- Drives one sensorless brushless rotor motor of a drone.
- Supply: 22.2 V nominal, 25.2 V full. The motor takes 12 A continuously and 15 A at full throttle.
- It stands on edge in an air duct between others at 13 mm pitch. The slot is 26.3 mm high and 55 mm long, and guides 1.2 mm high along its top and bottom leave 10.3 mm of width for the case. Air flows lengthwise and must get past.
- At the duct's open end a keyed three-pole motor plug, 16 × 5 mm, enters by 6 mm. Supply and signal wires leave at the other end.
- The duct sits in a closed hull, and its air gets hot during a flight of half an hour.
- 600 a year.

This is a bought unit, since 600 a year do not justify our own electronics. I specify its rating, case and connector. A 20 A type with 30 A peak has room above the motor's 12 and 15 A, which it needs in hot air.

The case is aluminium, 26 × 54 × 10 mm. At 13 mm pitch that leaves a 3 mm air gap beside each one. Six lengthwise grooves, 1.6 mm wide, 2 mm deep and 36 mm long, enlarge the cooled face and follow the air.

The motor socket is sunk 6 mm into the end that faces the duct's mouth, so the plug can be reached with the controller in place. Two of its corners are cut off, so the three poles go in one way only. Swapped poles would turn the rotor backwards. The grooves stop 14 mm short of that end and leave solid metal over the socket.

The model, in CadQuery:

```python
"""Speed controller, drawn lying flat: x is its height in the duct, and y runs from the wires' end to the duct's mouth."""

import cadquery as cq

ESC = (26, 54, 10)
BULLETS = (16, 5)
BULLETS_IN = 6
BULLET_SOCKET = (0, ESC[1], ESC[2] - BULLETS[1] / 2 - 1)


def keyed(width, height):
    """The outline of a plug that goes in one way only."""
    return cq.Sketch().rect(width, height).vertices(">X").chamfer(height / 4).reset()


esc = cq.Workplane("XY").box(*ESC, centered=(True, False, False))

# cooling fins
fins = (
    cq.Workplane("XY", origin=(0, 22, ESC[2]))
    .rarray(3.4, 1, 6, 1)
    .rect(1.6, 36)
    .extrude(-2)
)
socket = (
    cq.Workplane("XZ", origin=BULLET_SOCKET)
    .placeSketch(keyed(*BULLETS))
    .extrude(BULLETS_IN)
)

result = esc.cut(fins).cut(socket)
```
